Four threaded anchors hold the wing of a survey drone to two plywood frames in its pod. One design has to serve all four places, so 240 a year.

Take the middle of the anchor's top as datum, with z up. An M5 wing screw comes straight down on that axis, and its tip ends 10.5 mm below the top. The frame's face is upright, 8 mm from the axis. The anchor is bonded to it, and one M4 x 16 screw comes through the frame 22 mm below the top. The frame is 4 mm thick at the front pair and 6 mm at the rear pair.

The highest load is 500 N upward, when the parachute opens. The wing comes off for service, so the thread must stand repeated use. A petrol tank lies close by; keep within 20 mm of the frame and 35 mm below the top.

Plywood can't hold a thread that is used again and again, so the anchor is 6061-T6. A piece of 16 mm square bar puts its axis exactly 8 mm from the frame with no milling: saw to 28 mm, drill and tap.

The M5 thread runs 12.5 mm deep, so the screw's 10.5 mm is fully engaged with 2 mm to spare. The tapping drill goes on to 16 mm. The cross hole starts at 20 mm, which keeps the two holes apart.

The M4 thread goes right through the 16 mm width. It takes 12 mm of screw behind the thin frame and 10 mm behind the thick one, so one anchor fits both. The bonded face is 16 x 28 mm, which puts 500 N at 1.1 MPa of shear in the glue. The 8 mm offset adds 500 x 8/2,091 = 1.9 MPa of peel at the lower edge, where the screw helps.

The part in OpenSCAD (millimetres):

```openscad
// Wing block.

$fn = 96;

eps = 0.01;

wing_block = [16, 16, 28];
wing_block_hole = [12.5, 16];
wing_block_cross = 22;

// A round hole down from the top face.
module top_hole(d, depth) {
    translate([0, 0, -depth])
        cylinder(d = d, h = depth + eps);
}

module wing_block() {
    difference() {
        translate([-wing_block[0] / 2, -wing_block[1] / 2, -wing_block[2]])
            cube(wing_block);
        top_hole(5, wing_block_hole[0]);
        top_hole(4.2, wing_block_hole[1]);
        translate([0, 0, -wing_block_cross])
            rotate([90, 0, 0])
                cylinder(d = 4, h = wing_block[1] + 2 * eps, center = true);
    }
}

wing_block();
```
